Job: the left edge of a cart's frame, under the deck. Datum: the cart's middle and the floor.

Nine short cross arms, 140 high with their tops at 485, end against it at 1,185 from the centre line. The deck rests on it at 485 and reaches out to 1,250, which the frame may not pass. Skirts hang below, with their top edge at 343. The end members' outer faces are at 2,615 each way.

Two lifting lugs are welded to it at 2,040 each way, and they too must stay inside 1,250. Their holes are at 1,219 from the centre line. On a bad lift two of the cart's four lugs carry all 4.8 t, 24 kN each. The arms nearest the caster-end lug are at 1,828 and 2,373. Forty carts a year.

A section sawn to length suits 40 a year; a folded edge would only add work. I choose UPE 140, a channel of 140 x 65 with a web of 5 and flanges of 9, in S235, 5,230 long, so that it ends flush with the end members.

No common rolled channel has walls of 8 all round, so a plain 140 x 65 x 8 couldn't be sawn from stock. I ask the lugs' designer to make them 122 high and 60 deep, to fill the hollow as far as the web, with their inner corners cut off by 12 at 45° to clear the section's root radius of 12. Their holes must lie 29 from the web, which keeps them at 1,219. The lugs are pieces of their own, and the model below doesn't include them.

Its height matches the cross arms, so their whole end can be welded to its flat back. The open side faces outward and reaches exactly to 1,250. The lugs can sit in that hollow, protected and within the outline.

The worst bending comes from the caster-end lug, between arms 545 apart: 24 kN × 332 × 212 / 545 = 3.1 kN m. The section modulus is 86 cm³, so the bending stress is 36 MPa.

The lug also twists the channel, because its hole lies 58 outside the section's shear centre: 24 kN × 58 mm = 1.39 kN m. Merely propped at the arms, and with no help from the deck, the channel warps under 1.39 kN m × 332 × 212 / 545 = 0.180 kN m². Its warping modulus is 98 cm⁴, so this puts 183 MPa on the flanges' free edges and, the other way, 132 MPa on the corners at the back. Under an upward pull the twist works against the bending at the free edges, which leaves 183 − 36 = 147 MPa, and with it at the corners, which makes 132 + 36 = 168 MPa. The yield is 235, so it holds with a quarter in hand. The deck's welds and the channel's run past the arms lower the stress. Both ends are cut square and there are no holes.

CAD program (build123d, mm):

```python
"""Side channel.

The origin is the middle of its flat back, 1,185 left of the cart's centre line and 415 above the floor.
x points down, y outward and z along the cart.
"""

from build123d import *

LENGTH = 5250
CHANNEL_H, CHANNEL_W, CHANNEL_WEB, CHANNEL_FLANGE, CHANNEL_R = 140, 65, 5, 9, 12  # UPE 140
BODY_END = LENGTH / 2 - 10  # the deck overhangs the ends
length = 2 * BODY_END

with BuildPart() as piece:
    with BuildSketch() as section:
        Rectangle(CHANNEL_H, CHANNEL_W, align=(Align.CENTER, Align.MIN))
        with Locations((0, CHANNEL_WEB)):
            Rectangle(CHANNEL_H - 2 * CHANNEL_FLANGE, CHANNEL_W, align=(Align.CENTER, Align.MIN), mode=Mode.SUBTRACT)
        fillet(section.vertices().group_by(Axis.Y)[1], CHANNEL_R)  # the roots, where the flanges meet the web
    extrude(amount=length / 2, both=True)

result = piece.part
```
